- A robot's battery swings ±30 degrees on a driven shaft. Two of these arms carry it, one each side of the gearbox.
- Datum: the shaft's axis, and the middle of the swing along it.
- Shaft: 8 mm, with a flat 3.5 mm from the axis. A 2.7 mm hole crosses the flat 22 mm from the middle. The shaft is slid in last, through both arms.
- Along the shaft, the gearbox's hub ends at 17.5 mm, and a shim of the bearing block begins at 26 mm.
- Battery lid: flat, 48 mm from the axis, with 4.5 mm holes 22 mm from the middle and 16 mm either side of the centre line.
- The arm dips through a window that ends 27.5 mm either side of the axis. The window's deck lies 9.6 to 13 mm from the axis, on the side away from the lid.
- Loads: 2 kg of battery, centred 90 mm out; 7 N m at the drive's stall, shared by both arms.
- 10 a year.

The arm must turn with the shaft without slip, yet let the shaft slide in last. I mill it from 8 mm 6061 plate, which fills the gap from 18 to 26 mm and rests on the shim.

Round the shaft it is a half circle of 25 mm radius. Whatever the angle, it stays 2.5 mm inside the window. From there it runs 50 mm wide to the lid, where two M4 threads, 10 mm deep, stand 32 mm apart.

The bore is reamed to 8 mm. An M4 set screw from the back pushes its dog point through the flat into the shaft's cross hole, so drive doesn't depend on friction. At stall each arm passes 3.5 N m. At the flat, 3.5 mm out, that is 1000 N on a 2.5 mm dog, or 204 MPa in shear, so the screw must be a hardened one.

Only the 9 mm of its hole next to the bore are threaded. The outer 12 mm is opened to 4.5 mm, so the screw drops in quickly.

CAD program (build123d, mm):

```python
"""Cradle arm.

The origin is on the shaft's axis, in the face toward the gearbox, 18 mm from the middle of the swing.
X points to the lid, Z away from the middle. PIVOT_X and BATTERY_LID are measured from the robot's centre.
"""

from build123d import *

CLEARANCE = {2: 2.2, 3: 3.4, 4: 4.5}
PIVOT_X = 50
PIVOT_D = 8
BATTERY_LID = 98
CRADLE_WIDTH = 50
CRADLE_THICK = 8
CRADLE_SCREWS = (-16, 16)
CRADLE_TAPPED = 13


def facing(point, way):
    """A place whose Z points out of the metal."""
    return Plane(origin=point, z_dir=way).location


with BuildPart() as arm:
    with BuildSketch():
        Circle(CRADLE_WIDTH / 2)
        Rectangle(BATTERY_LID - PIVOT_X, CRADLE_WIDTH, align=(Align.MIN, Align.CENTER))
        Circle(PIVOT_D / 2, mode=Mode.SUBTRACT)
    extrude(amount=CRADLE_THICK)
    with Locations(*[facing((BATTERY_LID - PIVOT_X, y, CRADLE_THICK / 2), (1, 0, 0)) for y in CRADLE_SCREWS]):
        Hole(4 / 2, 10)
    with Locations(facing((-CRADLE_WIDTH / 2, 0, CRADLE_THICK / 2), (-1, 0, 0))):
        CounterBoreHole(4 / 2, CLEARANCE[4] / 2, CRADLE_WIDTH / 2 - CRADLE_TAPPED, CRADLE_WIDTH / 2)

result = arm.part
```
